A hand-set depth stop slides on two vertical rods and is pinned at fixed heights. Two of these parts guide it and also limit its fall if the pin is left loose.
- Rod: 8 mm, ground, one through each part.
- Slider: aluminium, 14 mm thick, with a 12 mm hole at each rod whose edge is chamfered 0.4 mm.
- At the lowest pinned height a fixed floor lies 48 mm below the slider's underside. The parts must not touch it then, yet a loose slider may drop no more than 2 mm.
- Load: 300 N downward on the slider, shared by two.
- It must slide by hand without grease and without jamming when pushed off centre, up to 42 mm from the middle between the rods.
- 2,800 a year.

Acetal runs dry on ground steel and turns cleanly from bar, so one turned piece serves as both guide and foot.

Below the slider it is 14 across and 46.5 long, which leaves 1.5 to the floor at the lowest height. Above a shoulder, a 12.06 neck presses into the slider's 12 mm hole for 13.5. The whole bush is 60 long. Pressing closes the bore from 8.15 to about 8.09 in the neck, so the rod keeps 0.09 of play there, and the bush can tilt only 0.12 in 60, or 0.11°. Its length keeps an off-centre push from jamming it: at a friction of 0.3 the push would have to act 60 / (2 × 0.3) = 100 mm out, and it acts at most 42 mm out.

The shoulder takes 150 N on the 25 mm² left beside the chamfered hole: 6 MPa, low for acetal. Chamfers of 0.4 at the ends lead the rod in and help pressing.

The part in CadQuery (millimetres):

```python
"""Locator bush."""

import cadquery as cq

LEAD_IN = 0.4  # chamfer of seats, bores and shaft ends
ROD_PLATE_Z = 295
ROD_PLATE_T = 8
LOCATOR_Z = 351
LOCATOR_T = 14
LOCATOR_DROP = 1.5  # a loose locator (the slider) falls so far below its lowest pinned height
GUIDE_D, GUIDE_SEAT, GUIDE_FIT, GUIDE_BORE = 14, 12, 0.06, 8.15  # two long bushes guide the locator, and land on the rod plate (the fixed floor) when it is loose
GUIDE_L = LOCATOR_Z - LOCATOR_DROP - ROD_PLATE_Z - ROD_PLATE_T

bush = (
    cq.Workplane("XY", origin=(0, 0, -GUIDE_L))
    .circle(GUIDE_D / 2)
    .extrude(GUIDE_L)
    .faces(">Z")
    .workplane()
    .circle((GUIDE_SEAT + GUIDE_FIT) / 2)
    .extrude(LOCATOR_T - 0.5)
    .faces(">Z")
    .workplane()
    .hole(GUIDE_BORE)
    .faces("<Z or >Z")
    .edges()
    .chamfer(LEAD_IN)
)

result = bush
```
